At the front of each track of a 133 kg mower, two idler wheels turn on one fixed axle, held at one end only. Distances run outward from the outer face of the slotted guide plate that holds it.

- Guide plate: 9.5 mm thick, slot 17 mm wide. The axle is locked in it after the track is tensioned, and must not turn meanwhile.
- Wheels: each has ball bearings of 20 mm bore with inner rings 28.6 mm across. The first wheel spans 22.5 to 68.5 mm, the second 132.5 to 178.5 mm.
- Between them sits the eye of the tension strut, 20.5 mm bore.
- A washer of 13 mm bore, 6 mm thick, closes the outer end.
- Loads: 1 kN vertical, centred at 100.5 mm; up to 4.3 kN of track pull, shared by the wheels and held by the eye.
- Mud and water. 200 a year.

Bending decides the steel. The vertical load gives 1,000 × 78 = 78 N·m where the journal starts, or about 100 MPa at 20 mm diameter. Track pull gives at most 2,150 × 55 = 118 N·m at the eye, or 151 MPa. C45 carries that. The axle is turned from bar and zinc plated.

The journal is 19.98 mm, a sliding fit in the bearings. It ends 1 mm short of the outer wheel's face, so the end washer clamps the inner rings and not the axle. The shoulder is 27 mm across, less than the 28.6 mm rings, so it cannot rub the seals.

Behind the shoulder the body grows to 31.75 mm, which gives a wide seat across the 17 mm slot. The clamped seat takes the bending there, not the stud. An M16 stud passes the slot and an M12 thread takes the outer nut. An 8 mm cross hole in the body takes a bar that holds the axle while the nuts are turned.

CAD program (build123d, mm):

```python
"""Idler axle."""

from build123d import *

X = Vector(1, 0, 0)
Y = Vector(0, 1, 0)
HEAVY = 9.53
TRACK_Y = 400
GUIDE_Y = 290
IDLER_W = 46
IDLER_GAP = 64
BEARING_BORE = 20
IDLER_IN = TRACK_Y - IDLER_GAP / 2 - IDLER_W
IDLER_OUT = TRACK_Y + IDLER_GAP / 2 + IDLER_W
RING_SEAT = 27  # shoulders bear on the inner rings only
AXLE_D, JOURNAL = 31.75, BEARING_BORE - 0.02
AXLE_BODY = IDLER_IN - GUIDE_Y - HEAVY
AXLE_JOURNAL = AXLE_BODY + IDLER_OUT - IDLER_IN - 1
AXLE_STUD, AXLE_STUD_L, AXLE_TIP, AXLE_TIP_L = 16, 35, 12, 25
TOMMY_D, TOMMY_Z = 8, 9  # a bar through the axle holds it while its nuts are turned


def at(point, axis, x_dir=None):
    """A place whose z runs along axis."""
    return Plane(origin=point, z_dir=axis, x_dir=x_dir or (Y if abs(axis.X) > 0.9 else X)).location


def rounded(corners):
    """A polygon from corners (x, y) or (x, y, radius)."""
    with BuildSketch() as outline:
        with BuildLine():
            Polyline(*[c[:2] for c in corners], close=True)
        make_face()
        for x, y, *radius in corners:
            if radius:
                fillet(outline.vertices().sort_by_distance((x, y, 0))[0], radius[0])
    return outline.sketch


def turned(profile):
    """A round piece from its half section, corners (radius, z) or (radius, z, fillet)."""
    with BuildPart() as piece:
        with BuildSketch(Plane.XZ):
            add(rounded(profile))
        revolve(axis=Axis.Z)
    return piece.part


def axle_section():
    stud, tip, end = AXLE_STUD / 2, AXLE_TIP / 2, AXLE_JOURNAL + AXLE_TIP_L
    return [(0, -AXLE_STUD_L), (stud - 1.5, -AXLE_STUD_L), (stud, -AXLE_STUD_L + 1.5), (stud, 0), (AXLE_D / 2, 0), (AXLE_D / 2, AXLE_BODY - 5),
            (RING_SEAT / 2, AXLE_BODY - 2), (RING_SEAT / 2, AXLE_BODY), (JOURNAL / 2, AXLE_BODY), (JOURNAL / 2, AXLE_JOURNAL - 1), (JOURNAL / 2 - 1, AXLE_JOURNAL),
            (tip, AXLE_JOURNAL), (tip, end - 1.2), (tip - 1.2, end), (0, end)]


with BuildPart() as axle:
    add(turned(axle_section()))
    with Locations(at((0, 0, TOMMY_Z), Y)):
        Cylinder(TOMMY_D / 2, AXLE_D + 2, mode=Mode.SUBTRACT)

result = axle.part
```
